- Connects a robot's gripper to the servo that rolls it.
- Datum: the roll axis; x across the gripper, y to its rear.
- Above: a servo horn of 19 mm, with pilots for No. 2 tapping screws at (0, ±7).
- Below: the gripper's upright plate, 3.2 mm thick and centred on y = 0. Its tab, 21 mm wide and 2.8 mm high, points up into this part. Behind the plate two blocks have 4-40 threads facing up at (±13.8, 4.8).
- The part of the hand that doesn't turn ends 5.6 mm above the horn's lower face.
- Load: 0.3 N m of torque at stall; 0.09 N m of bending when the hand is level with its payload.
- Indoors. 500 a year.

The screws into the blocks hold the gripper up and carry the torque into its plate. They stand 27.6 mm apart, so 0.3 N m puts 11 N on each, which presses on the edge of its hole with only 1.2 MPa. The tab is a backup. A slot of 21.4 × 3.6 mm takes it with 0.2 mm of play on each side, but only 0.08 mm at its rounded corners, so it touches after a turn of 0.6°; the screws, with 0.13 mm of play all round, touch just before it, after 0.5°.

I make the part 3.2 mm thick, so the 2.8 mm tab ends 0.4 mm below the top face and the horn lies flat. It is polycarbonate, which a laser would char at this thickness, so it is milled from sheet with all its holes. A 1 mm cutter finishes the slot's corners, and the 0.5 mm radius that it leaves there clears the tab.

The screws into the blocks go in from above through 3.1 mm holes. Their heads stay 2.8 mm outside the horn and 2.7 mm under the fixed hand. A round outline keeps its distance from the hand at every roll angle, and 38.1 mm leaves 2.9 mm of material outside the screw holes. The horn's screws pass through 2.4 mm holes.

The part in CadQuery (millimetres):

```python
"""Roll disc."""

import cadquery as cq

T = 3.2  # 1/8 inch polycarbonate
CLEAR = 3.1  # clearance hole for 4-40
BAR = 6.35  # square nylon bar for blocks
TAPPING_CLEAR = 2.4
TAB_PLAY = 0.4
ROLL_HORN_R = 7.0
DISC_D, DISC_TAB = 38.1, 21.0
BLOCK_X = 10.5
BLOCK_HOLE = 3.3
DISC_SCREWS = [(s * (BLOCK_X + BLOCK_HOLE), (T + BAR) / 2) for s in (-1, 1)]


result = (
    cq.Workplane("XY")
    .circle(DISC_D / 2)
    .rect(DISC_TAB + TAB_PLAY, T + TAB_PLAY)
    .pushPoints(DISC_SCREWS)
    .circle(CLEAR / 2)
    .pushPoints([(0, -ROLL_HORN_R), (0, ROLL_HORN_R)])
    .circle(TAPPING_CLEAR / 2)
    .extrude(T)
)
```
